Show crews swap a drone's battery between flights, often in gloves, so this lid over it must open and shut by hand without tools. Heights are from the ground, nose toward -y. The hatch is 46 x 64.2 mm, centred at y = -8.5, in a roof at 117 mm; the underside of its front rim is at 114.2. Ahead of y = -41 the roof slopes down at 4°, so that the lid's nose can dip as its tail is lifted.

Behind the hatch is a thumb recess 16 mm wide, its floor at 110.5 and 1.2 mm thick, open from the hatch back to an edge at y = 31.1. The deck on either side of it is lower than the roof, at about 113 mm. An antenna tower, 35.2 mm wide, has its back at y = -43.6.

The 188 g battery's top is at 116.4, with two notches in its front edge at x = ±11, each 9 mm wide and 4.5 mm deep; its upper edges are bevelled by 2.5 mm, which leaves room for lips inside the hatch. A 5 mm foam pad under the lid holds the battery down, and works when squeezed by about a third. Outdoors, -20 to 60 °C; 10,000 a year.

A loose screw or hinge pin would get lost on a dark field, so the lid is one moulding that hooks in at the front and snaps at the back. PC-ABS is tough enough to serve as the spring too.

Two toes, each 8 mm wide, reach 1.1 mm under the front rim. They reach down into the battery's notches, so they don't touch it. At the tail a U-shaped spring, 1.4 mm thick and tapering from 15 to about 13 mm wide, goes down through the recess. Its barb catches 0.8 mm under the edge. A thumb pushes the tab forward and lifts. I expect about 5 N, to be tested, in the cold above all.

The underside is at 119.8 mm, 3.4 mm above the battery, so the 5 mm pad is squeezed by a third. Side lips with 0.15 mm of play centre the lid, and two more at the rear keep the toes from sliding out. The nose is cut out round the tower.

The model, in build123d:

```python
"""Battery cover."""

import functools
import math
from build123d import *

WALL = 1.2
DRAFT = 1
ROOF_Z = 117
ROOF = ((20, 25.5), (24.2, 22.5), (25.4, -12), (25.3, -20), (24.6, -38), (20.5, -50), (15.5, -52))
CORNER_RUN = 2.2
HATCH, HATCH_Y, COAMING_Z, HATCH_PLAY = (46, 64.2, 4), -8.5, 114.2, 0.15
HATCH_FRONT, HATCH_REAR = HATCH_Y - HATCH[1] / 2, HATCH_Y + HATCH[1] / 2
COVER_TOP, COVER_LAND, COVER_NOSE = 121, 0.6, -49.5
COVER_CROWN = ((15.5, 24.3), (18.3, 21.5), (18.6, -12), (18.4, -20), (17.8, -34), (15, -42), (11, -44))
COVER_HOLLOW, COVER_LIP, COVER_LIP_L = ((41, 63, 6), (33, 57, 6)), 1.5, 44
TOE_X = 11
TOE_L = 8
TOE_REACH = 1.1
LATCH_W, LATCH_T, LATCH_GAP, LATCH_BEND_Z, LATCH_TOP, LATCH_BARB, LATCH_DRAFT = 15, 1.4, 1.2, 100, 115.5, 0.8, 3.5
RECESS_W, RECESS_Z, LEDGE_Y = 16, 110.5, 31.1
HOLDER_W = 35.2
HOLDER_BACK = -43.6


def polar(radius, angle, z=0, aside=0):
    a = math.radians(angle)
    return (radius * math.cos(a) - aside * math.sin(a), radius * math.sin(a) + aside * math.cos(a), z)


def level(z):
    return Plane.XY.offset(z)


def both_sides(half):
    return [*((-x, y) for x, y in half), *half[::-1]]


def flat(points, plane=Plane.XY):
    return plane * Face(Wire.make_polygon([(x, y, 0) for x, y in points]))


def patch(x0, x1, width, z, angle=0, y=0):
    """A level rectangle from x0 to x1 along the direction angle."""
    return Face(Wire.make_polygon([polar(x, angle, z, y + s * width / 2) for x, s in ((x0, -1), (x1, -1), (x1, 1), (x0, 1))]))


def outline(z, half, inset=0):
    """A level section of the body with soft corners, drawn in by inset."""
    p = [Vector(x, y, z) for x, y in both_sides(half)]
    ways = [(b - a).normalized() for a, b in zip(p, p[1:] + p[:1])]
    inward = [Vector(-w.Y, w.X, 0) for w in ways]
    p = [q + (inward[k - 1] + inward[k]) * (inset / (1 + inward[k - 1].dot(inward[k]))) for k, q in enumerate(p)]
    runs = [min(CORNER_RUN, 0.4 * (b - a).length) for a, b in zip(p, p[1:] + p[:1])]
    edges = []
    for k, q in enumerate(p):
        edges.append(Edge.make_bezier(q - ways[k - 1] * runs[k - 1], q, q + ways[k] * runs[k]))
        edges.append(Edge.make_line(q + ways[k] * runs[k], p[(k + 1) % len(p)] - ways[k] * runs[k]))
    return Face(Wire(edges))


BARB_TOP, LATCH_Y = RECESS_Z - WALL - 0.1, ROOF[0][1] + 0.3 + LATCH_GAP / 2  # the latch bends round LATCH_Y
LATCH_KNEE = (LATCH_Y + 3, 105.5)  # where the barb's lead-in begins


def latch_flanks(grow=0):
    """The wedge between the latch's drafted sides."""
    with BuildPart() as wedge:
        extrude(patch(HATCH_REAR - 3, LEDGE_Y + 4, LATCH_W + 2 * grow, ROOF_Z + COVER_LAND, 90), LATCH_BEND_Z - ROOF_Z - 4, taper=LATCH_DRAFT)
    return wedge.part


@functools.cache
def make_battery_cover():
    """Two toes go under the hatch's front rim; the tail is pressed down until the latch clicks. A thumb pushes the latch forward and lifts it."""
    under, side, front, rear = COVER_TOP - WALL, HATCH[0] / 2 - HATCH_PLAY, HATCH_FRONT + HATCH_PLAY, HATCH_REAR - HATCH_PLAY
    toe_top, toe_tip, tail, tab, bend = COAMING_Z - 0.1, HATCH_FRONT - TOE_REACH, ROOF[0][1], LEDGE_Y - 0.1, LATCH_GAP / 2
    toe = ((front + WALL + 0.2, under + 0.2), (front + WALL, toe_top - WALL), (toe_tip, toe_top - WALL + 0.1), (toe_tip, toe_top - 0.3), (toe_tip + 0.4, toe_top), (front, toe_top), (front, under + 0.2))
    with BuildPart() as latch:
        with BuildSketch(Plane.YZ):
            with BuildLine():
                Polyline((LATCH_Y - bend - LATCH_T, LATCH_BEND_Z), (tail - LATCH_T, ROOF_Z + COVER_LAND), (tail, ROOF_Z + COVER_LAND), (LATCH_Y - bend, LATCH_BEND_Z))
                Polyline((LATCH_Y + bend, LATCH_BEND_Z), (LATCH_KNEE[0] - LATCH_T, LATCH_KNEE[1] + 0.3), (tab - LATCH_T - 0.2, BARB_TOP), (tab - LATCH_T - 0.1, LATCH_TOP), (tab - 0.1, LATCH_TOP),
                         (tab, BARB_TOP), (LEDGE_Y + LATCH_BARB, BARB_TOP), (LEDGE_Y + LATCH_BARB - 0.05, BARB_TOP - 0.5), LATCH_KNEE, (LATCH_Y + bend + LATCH_T, LATCH_BEND_Z))
                for radius in (bend, bend + LATCH_T):
                    CenterArc((LATCH_Y, LATCH_BEND_Z), radius, 180, 180)
            make_face()
        extrude(amount=LATCH_W, both=True)
        add(latch_flanks(), mode=Mode.INTERSECT)
    with BuildPart() as cover:
        loft([outline(ROOF_Z, ROOF), outline(ROOF_Z + COVER_LAND, ROOF, 0.03), outline(COVER_TOP - 0.4, COVER_CROWN), outline(COVER_TOP, COVER_CROWN, 2)], ruled=True)
        for size, z, y in zip(COVER_HOLLOW, (ROOF_Z, under), (HATCH_Y, HATCH_Y + 2)):
            with BuildSketch(level(z)):
                with Locations((0, y)):
                    RectangleRounded(*size)
        loft(ruled=True, mode=Mode.SUBTRACT)
        extrude(patch(-HOLDER_BACK - 0.3, 60, HOLDER_W + 0.4, ROOF_Z, -90), 5, taper=-DRAFT, mode=Mode.SUBTRACT)
        split(bisect_by=Plane.XZ.offset(-COVER_NOSE), keep=Keep.BOTTOM)
        add(latch.part)
        for s in (1, -1):
            extrude(flat(toe, Plane.YZ.offset(s * TOE_X)), TOE_L / 2, both=True)
            # Lips place the cover in the hatch, and keep its toes from sliding out
            extrude(patch(HATCH_Y - COVER_LIP_L / 2, HATCH_Y + COVER_LIP_L / 2, WALL, ROOF_Z, 90, s * (side - WALL / 2)), -COVER_LIP, taper=5 * DRAFT)
            extrude(patch(rear - WALL - 0.2, rear, TOE_L - 2, under, 90, s * (RECESS_W + TOE_L) / 2), ROOF_Z - COVER_LIP - under, taper=DRAFT)
    return cover.part


result = make_battery_cover()
```
